This part closes the back of a small wind-up robot and holds its clockwork. Datum: centre of the seam plane at hip height; x sideways, y back, z up, in mm.

- Front half: meets at y 0, 19.4 wide, z 3.6 to 35. Sockets for 1.4 pegs, 3.7 deep, at x ±8, z 33.3.
- Screws on the axis x 0, z 1.8: a 1.7 × 5 tapping screw seated at y −1.2, and a 1.7 × 4 washer-head one from behind. The latter retains a swinging plate with a 3.6 bore, y 6.4 to 8.2.
- Clockwork: 16.8 wide, z 4.9 to 33.7, back to y 5. It must sit without play under 60 N·mm about y. Its 1.5 shafts leave at x 0, z 16.4 and 26.6.
- Leg levers: 3.6 hubs turn at x ±7.4, z 0, between shoulders at y 4.4 and 6.4.

500,000 a year.

At this volume it is an ABS moulding from a two-plate mould that opens along y, with 1.1 mm walls drafted 0.6 degrees.

A moulded clockwork case varies by a few hundredths, so a plain pocket would either rattle or jam. Seven slim ribs, two on each side, two below and one above, stand 0.08 mm into the case and crush as it is pressed in. Four pads fill the last 0.1 mm behind it. The ribs on each side are 18 mm apart, so 60 N·mm puts 60 / 18 = 3.3 N on a rib.

One boss on the screw axis serves both screws. It runs from the seam to y 8.4, with a 1.35 mm pilot hole right through, and the screw tips stop 0.6 mm apart. Its rear end is a 3.4 mm pivot, 0.2 mm longer than the plate needs, so the washer can't clamp the plate.

The hip lugs are 1.6 mm thick in their 2 mm gaps, with 3.8 mm holes.

CAD program (FreeCAD, mm):

```python
"""Torso back. Here z = 0 lies 31.8 mm below the hips, so every z is 31.8 more than in the brief."""

import FreeCAD as App
import Part
from FreeCAD import Vector
from math import cos, radians, sin, sqrt, tan

DRAFT = 1
SHELL_DRAFT = 0.6
PLAY = 0.2  # on the diameter of the limbs' pivots, and between the layers of the linkage
PIVOT_LEAD = 0.3
LEAD_IN = 0.25
EDGE = 0.35
TORSO_W = 19.4
HALF_DEPTH = 6.2
TORSO_BOTTOM, TORSO_TOP = 35.4, 66.8
WALL = 1.1
PEG_FILL = 2.3
FLOOR_R = 0.3
PEG_X, PEG_Z, PEG_D, PEG_L = 8, 65.1, 1.4, 2.5
BACK_WINDOW_Z, BACK_WINDOW_W, BACK_WINDOW_H = 54.8, 6, 3
SHAFT_CLEAR_D = 2.3
KEY_Z, OUTPUT_Z = 58.4, 48.2
HIP_X, HIP_Z = 7.4, 31.8
LUG_RISE = 0.3
REAR_LUG_D, REAR_LUG_T = 7, 1.6
CROTCH_Z = 33.6
CROTCH_D = 5.4
PIVOT_D = 3.4
MOTOR_RIB_D, MOTOR_RIB_GRIP, MOTOR_RIB_Y = 0.9, 0.08, 1.6  # ribs in the back half, which the clockwork crushes as it is seated
MOTOR_RIB_X, MOTOR_RIB_Z, MOTOR_PAD_D = 4.5, (40, 58), 2
DIMPLE_D, DIMPLE_DEPTH = 1.8, 0.3  # in the floors, over the gates on the ends of the wheels' stubs
ROCKER_Y = (6.4, 8.2)
LEVER_HUB_D = 3.6  # it runs in the rear lug
PILOT_D = 1.35
CASE_W = 16.8
CASE_BOTTOM = 36.7
CASE_TOP = 65.5
CASE_HALF = 5
CASE_PEGS = [(-6.8, 38.3), (6.8, 38.3), (-6.7, 61.5), (6.7, 61.5)]
MODULE = 0.3
STEP_3 = (24, 8)
STEP_4 = (24, 8)
FOURTH_WAY = -135
ESCAPE_WAY = -40
BACKWARD, FORWARD = Vector(0, 1, 0), Vector(0, -1, 0)


def polar(r, angle, centre=(0, 0)):
    return centre[0] + r * cos(radians(angle)), centre[1] + r * sin(radians(angle))


def centres(step):
    return MODULE * sum(step) / 2


ARBOR_AT, OUTPUT_AT = (0, KEY_Z), (0, OUTPUT_Z)
FOURTH_AT = polar(centres(STEP_3), FOURTH_WAY, OUTPUT_AT)
ESCAPE_AT = polar(centres(STEP_4), ESCAPE_WAY, FOURTH_AT)
HIPS = [(HIP_X, HIP_Z), (-HIP_X, HIP_Z)]


def across(y, points):
    """A closed outline through the points (x, z) in the plane at y."""
    return Part.makePolygon([Vector(x, y, z) for x, z in points + points[:1]])


def seat(x, y, z, turn):
    """Lays the z axis backward, with the seam of a round turned about it from +x."""
    lay = App.Rotation(Vector(1, 0, 0), -90)
    return App.Placement(Vector(x, y, z), App.Rotation(Vector(0, 1, 0), turn) * lay)


def round_bar(d, length, lead, base, way):
    """A cylinder with a chamfer at its far end."""
    r = d / 2
    bar = Part.makeCylinder(r, length - lead, base, way)
    return bar.fuse(Part.makeCone(r, r - lead, lead, base + way * (length - lead), way))


def shell():
    """The back half of the torso's box, still solid."""
    lean = HALF_DEPTH * tan(radians(SHELL_DRAFT))
    middle = (TORSO_TOP + TORSO_BOTTOM) / 2

    def section(y, inset):
        x, z0, z1 = TORSO_W / 2 - inset, TORSO_BOTTOM - inset, TORSO_TOP - inset
        return across(y, [(-x, z0), (x, z0), (x, z1), (-x, z1)])

    # the underside is drafted toward the seam, like the lugs on it
    box = Part.makeLoft([section(0, 0), section(HALF_DEPTH, lean)], True, True)
    edges = [e for e in box.Edges if e.CenterOfMass.z > middle - 1 and e.CenterOfMass.y > 1]
    return box.makeFillet(EDGE, edges)


def motor_room(corner_fill):
    depth = HALF_DEPTH - WALL

    def section(y, inset):
        x = TORSO_W / 2 - WALL - inset
        z0, z1 = TORSO_BOTTOM + WALL + inset, TORSO_TOP - WALL - inset
        c = corner_fill - (2 - sqrt(2)) * inset
        return across(y, [(-x, z0), (x, z0), (x, z1 - c), (x - c, z1), (c - x, z1), (-x, z1 - c)])

    room = Part.makeLoft([section(0, 0), section(depth, depth * tan(radians(SHELL_DRAFT)))], True, True)
    return room.makeFillet(FLOOR_R, [e for e in room.Edges if e.CenterOfMass.y > depth - 0.01])


def motor_rib():
    """Pointed at z = 0, and as steep as the clockwork's case."""
    r, length = MOTOR_RIB_D / 2, HALF_DEPTH - WALL / 2 - MOTOR_RIB_Y
    lead = 2 * PIVOT_LEAD
    point = Part.makeCone(r - PIVOT_LEAD, r, lead)
    stem = Part.makeCone(r, r + length * tan(radians(SHELL_DRAFT)), length - lead, Vector(0, 0, lead))
    return point.fuse(stem)


back = shell()

# Hip lugs, and the crotch boss that takes a screw at each end
added = [
    Part.makeCylinder(REAR_LUG_D / 2, REAR_LUG_T, Vector(x, HALF_DEPTH - REAR_LUG_T, z + 2 * LUG_RISE), BACKWARD)
    for x, z in HIPS
]
boss = Part.makeCone(CROTCH_D / 2 - HALF_DEPTH * tan(radians(DRAFT)), CROTCH_D / 2, HALF_DEPTH)
boss.Placement = seat(0, 0, CROTCH_Z, -90)
added.append(boss)
# The rocker's pivot
added.append(round_bar(PIVOT_D, ROCKER_Y[1] + PLAY - HALF_DEPTH, 0.15, Vector(0, HALF_DEPTH, CROTCH_Z), BACKWARD))
back = back.multiFuse(added).removeSplitter()

back = back.cut(motor_room(PEG_FILL))
for x, z in (FOURTH_AT, ESCAPE_AT):
    r = DIMPLE_D / 2
    back = back.cut(Part.makeCone(r, r - DIMPLE_DEPTH * tan(radians(30)), DIMPLE_DEPTH, Vector(x, HALF_DEPTH - WALL, z), BACKWARD))

# The clockwork is pressed between seven ribs and down on four pads
inset = MOTOR_RIB_D / 2 - MOTOR_RIB_GRIP
# x, z and the turn that buries the rib's seam in the wall
ribs = [(s * (CASE_W / 2 + inset), z, turn) for s, turn in ((1, 0), (-1, 180)) for z in MOTOR_RIB_Z]
ribs += [(MOTOR_RIB_X, CASE_BOTTOM - inset, 90), (-MOTOR_RIB_X, CASE_BOTTOM - inset, 90), (0, CASE_TOP + inset, -90)]
added = []
for x, z, turn in ribs:
    rib = motor_rib()
    rib.Placement = seat(x, MOTOR_RIB_Y, z, turn)
    added.append(rib)
added += [Part.makeCylinder(MOTOR_PAD_D / 2, WALL / 2, Vector(x, CASE_HALF, z), BACKWARD) for x, z in CASE_PEGS]
added += [round_bar(PEG_D, PEG_L, LEAD_IN, Vector(x, 0, PEG_Z), FORWARD) for x in (PEG_X, -PEG_X)]
back = back.multiFuse(added).removeSplitter()

# Holes and window
holes = [(x, z, LEVER_HUB_D + PLAY) for x, z in HIPS]
holes += [(0, CROTCH_Z, PILOT_D)]
holes += [(x, z, SHAFT_CLEAR_D) for x, z in (OUTPUT_AT, ARBOR_AT)]
for x, z, d in holes:
    back = back.cut(Part.makeCylinder(d / 2, 2 * HALF_DEPTH, Vector(x, 0, z), BACKWARD))
window = Part.makeBox(
    BACK_WINDOW_W, 2 * HALF_DEPTH, BACK_WINDOW_H,
    Vector(-BACK_WINDOW_W / 2, 0, BACK_WINDOW_Z - BACK_WINDOW_H / 2),
)
window = window.makeFillet(1, [e for e in window.Edges if abs(e.Length - 2 * HALF_DEPTH) < 0.01])
back = back.cut(window)

result = back.removeSplitter()
Part.show(result)
```
